Between a mower's chassis and its height-adjustable motor cup there is a ring gap open to the lawn. We need a flexible seal across it. Wet grass and splashes reach its inner side, and the outer side must stay dry. A vent keeps the pressure equal.

Datum: the blade's vertical axis, heights from the floor under the charging dock, 8 mm below the mower's wheels, cup at mid-travel. The chassis ends in a collar 86 across whose top is at 104, with 8 mm or more of straight side below it. The cup is 76 across at height 153 and tapers slightly downward. Both ends are tied with 4.8 mm cable ties. The cup moves 20 mm up and 20 mm down, a few times a season, and a hand has to turn the drive, so resistance should be low.

On one side a nut that travels with the cup leaves only 50 mm of radius. 20,000 a year, from frost to summer heat.

Forty millimetres of travel in so short a gap calls for folds, not stretch. The seal is a bellows in EPDM, which stands water, ozone and frost.

Its two cuffs are 7.5 mm high, to take the ties, and slightly smaller than their seats. That leaves 41 mm for four folds. Along the folds the wall measures about 70 mm, more than the 61 mm needed with the cup fully up, so the rubber mainly unbends. Fully down, 21 mm remains, and the eight flanks, about 1.2 mm thick, take 10 mm, so they don't jam.

Inside, the folds keep 1 mm off the cup. Outside, they reach a radius of 48.3 mm at mid-travel, 1.7 mm short of the nut. Fully down, the flanks lie flatter, and this sets the depth of the folds. The top one, 10.1 mm long and then only 2.6 mm high, reaches 9.8 mm out from the cuff, which the cup stretches to 37.9 mm, so with 2 mm of wall its fold can swell to 49.7 mm and still passes the nut. Folds 1 mm deeper would pass it at mid-travel too, but fully down they could swell to 50.6 mm and rub on it. The lowest fold starts from the wider collar and can reach 50.7 mm, but it lies 13 mm below the nut even then.

The cuffs are 2 mm thick. The piece is pressed round a core and stripped off it. The inner folds must then stretch from a radius of 39 to 46.3 mm, or 19%, which EPDM takes easily.

The model, in OpenSCAD:

```openscad
// Cup bellows.

$fn = 180;

WALL = 3;
FLOOR_Z = 92;
CUP_D = 76;
CUP_TOP = 156;
COLLAR_D = 86;

// The inner line of a bellows from cuff to cuff.
function pleats(foot_r, top_r, root_r, crest_r, z0, z1, cuff, count) =
    let (pitch = (z1 - z0 - 2 * cuff) / count)
    [
        [foot_r, z0],
        [foot_r, z0 + cuff],
        for (k = [1 : 2 * count - 1])
            [k % 2 == 1 ? crest_r : root_r, z0 + cuff + k * pitch / 2],
        [top_r, z1 - cuff],
        [top_r, z1]
    ];

CUFF_T = 2;  // of the cup's bellows, under its cable ties
CUP_PLEATS = pleats(COLLAR_D / 2 - 0.3, CUP_D / 2 - 0.4, 39, 46.3,
                    FLOOR_Z + WALL + 2, CUP_TOP - WALL, 7.5, 4);  // the top fold swells as the cup goes down, and must pass the nut

module boot(line, thick) {
    rotate_extrude()
        polygon([
            for (p = line) [p[0] + thick, p[1]],
            for (k = [len(line) - 1 : -1 : 0]) line[k]
        ]);
}

boot(CUP_PLEATS, CUFF_T);
```
